A robot arm stands on a steel stand with four legs. This member ties two legs together along one side; the upper pair also supports the edge of the table.

Measured from the stand's vertical centre line:
- The facing sides of the two legs are at x = ±247 mm. The legs reach from y = 208 to 308 mm.
- Nothing may stand outside the legs, and nuts under the table need the space up to y = 230 mm.
- The table's underside rests on the upper members.
- In a hard stop, one side carries up to 17 kN downward, shared by two robot feet centred at x = ±176 mm.
- The stand is painted, and works in a dusty, damp hall.
- 1,200 a year.

The member is a beam between two legs, so I use square hollow section, 50 × 50 × 4 mm in S235, sawn square to 494 mm. It needs no other shaping and gives flat faces to weld to legs and table.

Each foot brings 8.5 kN at 71 mm from a leg, a moment of 604 N·m. With its round corners the section modulus is about 9,500 mm³, so the stress is 64 MPa even if the ends are taken as free to turn. S235 yields at 235 MPa. The 50 mm width also fits between the nuts and the outside of the legs.

Welding closes both ends. A 5 mm hole through the lower wall, 40 mm from an end, lets the heated air out; otherwise it would blow through the last of the weld. There the table cannot cover it, and condensed water can drain.

The part in build123d (millimetres):

```python
"""Side rail, drawn on end: z runs along it from the leg face at x = -247 in the stand, and -Y is its underside."""

import math
from typing import NamedTuple
from build123d import *

DRILL_POINT = 140


class Thread(NamedTuple):
    pitch: float
    clear: float  # clearance hole
    head: float  # ISO 4762
    key: float
    seat: float  # counterbore


M = {3: Thread(0.5, 3.4, 5.5, 2.5, 6.5), 4: Thread(0.7, 4.5, 7, 3, 8), 5: Thread(0.8, 5.5, 8.5, 4, 10),
     6: Thread(1, 6.6, 10, 5, 11), 8: Thread(1.25, 9, 13, 6, 15), 10: Thread(1.5, 11, 16, 8, 18),
     12: Thread(1.75, 13.5, 18, 10, 20), 16: Thread(2, 17.5, 24, 14, 32), 20: Thread(2.5, 22, 30, 17, 34)}
SUNK_HEAD = 2.24  # ISO 10642 head, in thread diameters


def right(y, x=0, z=0):
    return Plane((x, y, z), x_dir=(1, 0, 0), z_dir=(0, -1, 0))


def on(face, points, lift=0):
    """Places on a face."""
    return [face.location * Pos(x, y, lift) for x, y in points]


def outline(*points):
    """A closed outline through corners (x, y) or (x, y, radius)."""
    with BuildSketch() as shape:
        Polygon(*[p[:2] for p in points], align=None)
        for x, y, *radius in points:
            if radius and radius[0]:
                fillet(shape.vertices().sort_by_distance((x, y, 0))[0], radius[0])
    return shape.sketch


def oblong(w, h, r, x=0, y=0):
    """A rectangle with round corners; a circle or a slot where the corners meet."""
    with BuildSketch() as shape:
        with Locations((x, y)):
            if w == h == 2 * r:
                Circle(r)
            elif min(w, h) == 2 * r:
                SlotOverall(max(w, h), 2 * r, rotation=0 if w > h else 90)
            else:
                RectangleRounded(w, h, r)
    return shape.sketch


def turned(profile):
    """The body that a profile of (radius, z) corners sweeps about z."""
    with BuildPart() as body:
        revolve(Plane.XZ * outline(*profile), axis=Axis.Z)
    return body.part


class Holes(NamedTuple):
    """Like holes in a face. Kinds: plain, tapped, reamed, sunk. The seat is a counterbore's (diameter, depth)."""
    face: Plane
    at: list
    d: float
    depth: float
    kind: str = "plain"
    seat: tuple = (0, 0)
    pitch: float = 0  # of a fine thread
    high: float = 0  # how far metal may stand above the face

    @property
    def lead(self):
        return self.pitch or M[self.d].pitch

    @property
    def drill(self):
        """Diameter and depth of the drilled hole."""
        if self.kind == "tapped":
            return round(self.d - self.lead + 0.001, 1), self.depth + 2.5 * self.lead
        if self.kind == "reamed":
            return self.d - 0.2, self.depth + 2
        return (M[self.d].clear if self.kind == "sunk" else self.d), self.depth

    def places(self, lift=0):
        """Where the screws' heads bear."""
        return on(self.face, self.at, lift - self.seat[1])

    def waste(self):
        d, depth = self.drill
        profile = [(0, self.high)]
        if self.kind == "sunk":
            rim = SUNK_HEAD * self.d / 2
            profile += [(rim, 0), (d / 2, d / 2 - rim)]
        elif self.seat[0]:
            profile += [(self.seat[0] / 2, self.high), (self.seat[0] / 2, -self.seat[1]), (self.d / 2, -self.seat[1])]
        else:
            profile += [(self.d / 2, self.high)]
        if self.kind in ("tapped", "reamed"):
            profile += [(self.d / 2, -self.depth), (d / 2, -self.depth)]
        hole = turned([*profile, (d / 2, -depth), (0, -depth - d / 2 / math.tan(math.radians(DRILL_POINT / 2)))])
        return [place * hole for place in on(self.face, self.at)]


def machine(*cuts):
    """Cuts these features into the part that is being built."""
    add([body for feature in cuts for body in feature.waste()], mode=Mode.SUBTRACT)


def plate(shape, thick, *openings):
    """A flat piece cut from sheet."""
    with BuildPart() as piece:
        with BuildSketch():
            add(shape)
            for opening in openings:
                add(opening, mode=Mode.SUBTRACT)
        extrude(amount=thick)
    return piece.part


TUBE_CORNER = 2  # outer radius of a hollow section, in walls


def box_tube(w, h, wall, length):
    return plate(oblong(w, h, TUBE_CORNER * wall), length, oblong(w - 2 * wall, h - 2 * wall, (TUBE_CORNER - 1) * wall))


LEG, LEGS_AT, RAIL, FRAME_WALL = (50, 100), (544, 516), 50, 4
RAIL_VENT = Holes(right(-RAIL / 2, 0, 40), [(0, 0)], 5, FRAME_WALL + 1)
length = LEGS_AT[0] - LEG[0]

with BuildPart() as tube:
    add(box_tube(RAIL, RAIL, FRAME_WALL, length))
    machine(RAIL_VENT)

result = tube.part
```
